It closes the oil-filled gear room of a robot's wrist and holds the front bearing of a mitre gear's shaft.

Datum: centre of the casting's front face, outward positive.
- Casting: 126 mm bore, 10 mm deep; six M5 threads evenly spaced on a 140 mm circle, two of them level with the centre.
- Gear hub, 26 mm across, ends at −4 mm. Bearing 15 × 32 × 9 from −4 to 5 mm, 0.5 mm shims on both sides, then a retaining ring. The shaft ends at 8 mm. A 32 × 7 mm end cap closes the bore.
- Two crash buffers, above and below, each with two M5 screws, 40 mm to either side and 36 mm from the centre. They lean inward on a 44 mm round and pass on 25 kN.
- In a crash the hand's housing comes within 8 mm of the face at 61 mm above or below centre, and 4 mm at 67 mm.
- 500 a year.

Bearing seat, spigot and seal all share one axis, so I turn the cover from 6061 aluminium and mill the rest. A spigot, 7 mm long and 0.04 mm under the bore, centres it, and an O-ring in its rim holds the oil. The flange is 152 mm across and 8 mm thick.

The 28 mm hole at the back clears the gear's hub by 1 mm all round and leaves a shoulder for the shims. The 32 mm seat runs on through a boss that ends 23 mm out, with a groove for the retaining ring and room for the end cap. The boss is 44 mm thick, because the buffers lean on it. Even with all 25 kN sideways, its section sees 35 MPa on average.

The hand's housing shapes the outline. Flats cut the flange off at 66 mm above and below centre, and from 56 mm outward it is only 4 mm thick there. The buffers' threads end blind, so no oil gets out.

The part in CadQuery (millimetres):

```python
"""Gear cover."""

import cadquery as cq

SLIP = 0.04
RING_PLAY = 0.01
PITCH = {5: 0.8}
TAP_DRILL = {5: 4.2}
CLEAR = {5: 5.5}
SEAL_DEPTH = 1.5
SEAL_W = 2.7
B6002 = (15, 32, 9)
CLIP = {32: (33.7, 1.2, 1.3)}  # groove diameter, ring thickness, groove width
MITRE_BACK = 40
SHIM = 0.5

THROAT_X = -146
THROAT_D = 126
CROSS6_X = -190
GEAR_COVER_D = 152
GEAR_COVER_T = 8
GEAR_COVER_FLAT = 66
GEAR_BOSS_D = 44
GEAR_BOSS_H = 23
WEDGE_SCREWS = (40, 36)
SEAL_Z, COVER_BEARING = -3.5, CROSS6_X + MITRE_BACK - THROAT_X
EDGE = 0.5

spigot_r = (THROAT_D - SLIP) / 2
flange_r = GEAR_COVER_D / 2
boss_r = GEAR_BOSS_D / 2
bore_r = 28 / 2
seat_r = (B6002[1] + RING_PLAY) / 2
seat_z = COVER_BEARING - SHIM

# The turned body, with its standing corners chamfered
cover = (
    cq.Workplane("XZ")
    .polyline([
        (spigot_r - EDGE, -7),
        (spigot_r, -7 + EDGE),
        (spigot_r, 0),
        (flange_r - EDGE, 0),
        (flange_r, EDGE),
        (flange_r, GEAR_COVER_T - EDGE),
        (flange_r - EDGE, GEAR_COVER_T),
        (boss_r, GEAR_COVER_T),
        (boss_r, GEAR_BOSS_H - EDGE),
        (boss_r - EDGE, GEAR_BOSS_H),
        (seat_r + EDGE, GEAR_BOSS_H),
        (seat_r, GEAR_BOSS_H - EDGE),
        (seat_r, seat_z),
        (bore_r + EDGE, seat_z),
        (bore_r, seat_z - EDGE),
        (bore_r, -7 + EDGE),
        (bore_r + EDGE, -7),
    ])
    .close()
    .revolve(360, (0, 0, 0), (0, 1, 0))
)

# Circlip groove above the bearing
groove_d, thickness, width = CLIP[32]
clip_z = COVER_BEARING + B6002[2] + SHIM + thickness - width
cover = cover.cut(
    cq.Workplane("XY", origin=(0, 0, clip_z)).circle(groove_d / 2).extrude(width)
)

# Clearance holes for the throat's screws, and tapped holes for the wedge screws
flange_top = cq.Workplane("XY", origin=(0, 0, GEAR_COVER_T))
cover = cover.copyWorkplane(flange_top).polarArray(140 / 2, 0, 360, 6).hole(CLEAR[5])
for d, depth in ((5, 9), (TAP_DRILL[5], 9 + 2 * PITCH[5])):
    cover = (
        cover.copyWorkplane(flange_top)
        .rarray(2 * WEDGE_SCREWS[0], 2 * WEDGE_SCREWS[1], 2, 2)
        .hole(d, depth)
    )

# Flats on both sides of the flange
cover = cover.cut(
    cq.Workplane("XY", origin=(0, 0, -0.5))
    .pushPoints([(0, side * (GEAR_COVER_FLAT + 11)) for side in (1, -1)])
    .rect(GEAR_COVER_D, 22)
    .extrude(GEAR_COVER_T + 1.5)
)
# these clear the hand's housing
cover = cover.cut(
    cq.Workplane("XY", origin=(0, 0, GEAR_COVER_T / 2))
    .pushPoints([(0, side * (GEAR_COVER_FLAT + 1)) for side in (1, -1)])
    .slot2D(34 + 22, 22)
    .extrude(GEAR_COVER_T / 2 + 1)
)

# The O-ring's groove
cover = cover.cut(
    cq.Workplane("XY", origin=(0, 0, SEAL_Z - SEAL_W / 2))
    .circle(THROAT_D / 2)
    .circle(THROAT_D / 2 - SEAL_DEPTH)
    .extrude(SEAL_W)
)

result = cover
```
